Design the ring that carries the magnets of an outrunner motor and closes their magnetic circuit. Heights are from the motor's mounting face, in mm.

- An aluminium cap enters from above with a spigot of 47.28 diameter, from 29.1 up to a shoulder at 34.2. Below 32.1 the spigot is a comb, with fourteen gaps 8.4 wide that take the magnets' upper ends. The cap's outside is 50.6, and the joint should be flush.
- Fourteen neodymium arcs, 8.3 wide, 1.6 thick and 20 high, are bonded inside on a 23.55 outer radius. They must stand at 11.8, level with the stator.
- The stator inside is 43 in diameter.
- The fixed motor foot and its leads reach up to 6.
- Speed is up to 12,100 rpm; each magnet weighs 2 g.
- The motor is open to outdoor air and dust.
- 6,000 a year.

Flux decides both material and wall. Half of each magnet's flux turns sideways through the ring, so 4.15 mm of magnet at about 0.8 T crowds into the wall. With 1.7 mm of mild steel that gives 4.15 x 0.8 / 1.7 = 1.95 T, close to saturation; a thinner wall would leak.

The ring is turned from S235 tube, which wastes little metal, then tumbled and painted against rust. The 47.2 mm bore is masked, since paint there would spoil the press fit and the bond; the magnets' adhesive is spread over the bare steel between them too, to keep rust off. Its outside is 50.6 mm, flush with the cap. The 47.2 mm bore is a press fit on the spigot, with a 0.3 mm chamfer to start it.

At the bottom a lip, 0.8 mm high, narrows the bore to 45.6 mm. The magnets stand on it, which sets their height during bonding, and it stays 1.3 mm clear of the stator. At full speed each magnet pushes outward with about 73 N, straight into the steel, so the bond does not have to hold that load.

The part in CadQuery (millimetres):

```python
"""Rotor ring."""

import cadquery as cq

LEAD_IN = 0.3
STATOR_Z = 11.8
BELL_D, RING_BORE, RING_LIP, RING_Z, RING_TOP, RING_BREAK = 50.6, 47.2, 45.6, 11, 34.2, 0.15  # the 1.7 mm wall carries the flux of half a magnet

r, bore = BELL_D / 2, RING_BORE / 2
result = (
    cq.Workplane("XZ")
    .polyline([
        (RING_LIP / 2, RING_Z),
        (r - LEAD_IN, RING_Z),
        (r, RING_Z + LEAD_IN),
        (r, RING_TOP - RING_BREAK),
        (r - RING_BREAK, RING_TOP),
        (bore + LEAD_IN, RING_TOP),
        (bore, RING_TOP - LEAD_IN),
        (bore, STATOR_Z),
        (RING_LIP / 2, STATOR_Z),
    ])
    .close()
    .revolve(360, (0, 0, 0), (0, 1, 0))
)
```
